The wrist pin of a palletizing robot sits in a fork, and its near end must be closed against cement dust and splashed water. The fork's ear has a 100 mm bore in a round face 174 mm across. The pin's end lies 10 mm behind that face, and may shift outward by up to 1 mm when its bearings are clamped. No force reaches this part in work, but it must not shake loose over years of two-shift duty, and a fitter removes it only when the pin comes out. Thirty a year are needed.

Nothing pushes on this cap, so it needs no screws, and the ear needs no threads. A solid disc with a short spigot, pressed in, is enough.

The spigot is 100.08 mm across in the 100 bore. That 0.08 of interference holds it and closes the gap to dust. It is 8 long, so the pin's end keeps 2 mm of air and can shift by its 1 mm without pushing the cap out. A 1 mm chamfer starts it squarely.

The head is 174 x 12. It covers the ear's whole machined face, and stops the press at the right depth. Its outer edge has a 1.5 mm chamfer. At 30 a year it is turned from C45 bar: the head first, then the spigot from soft jaws, so that the fit is cut last. Paint protects the outside.

The part in CadQuery (millimetres):

```python
"""Wrist cap."""

import cadquery as cq

LEAD = 1  # lead-in chamfers
S6 = 0.08
LIP = 100
WRIST_CAP = 174
CAP = 12
CAP_SPIGOT = 8


def plain_cap(lip, dia):
    """The near cap is pressed into its ear and only closes it."""
    spigot = (
        cq.Workplane("XY")
        .circle((lip + S6) / 2)
        .extrude(-CAP_SPIGOT)
        .faces("<Z").edges().chamfer(LEAD)
    )
    return (
        cq.Workplane("XY")
        .circle(dia / 2)
        .extrude(CAP)
        .faces("<Z").edges().chamfer(0.5)
        .faces(">Z").edges().chamfer(1.5)
        .union(spigot)
    )


result = plain_cap(LIP, WRIST_CAP)
```
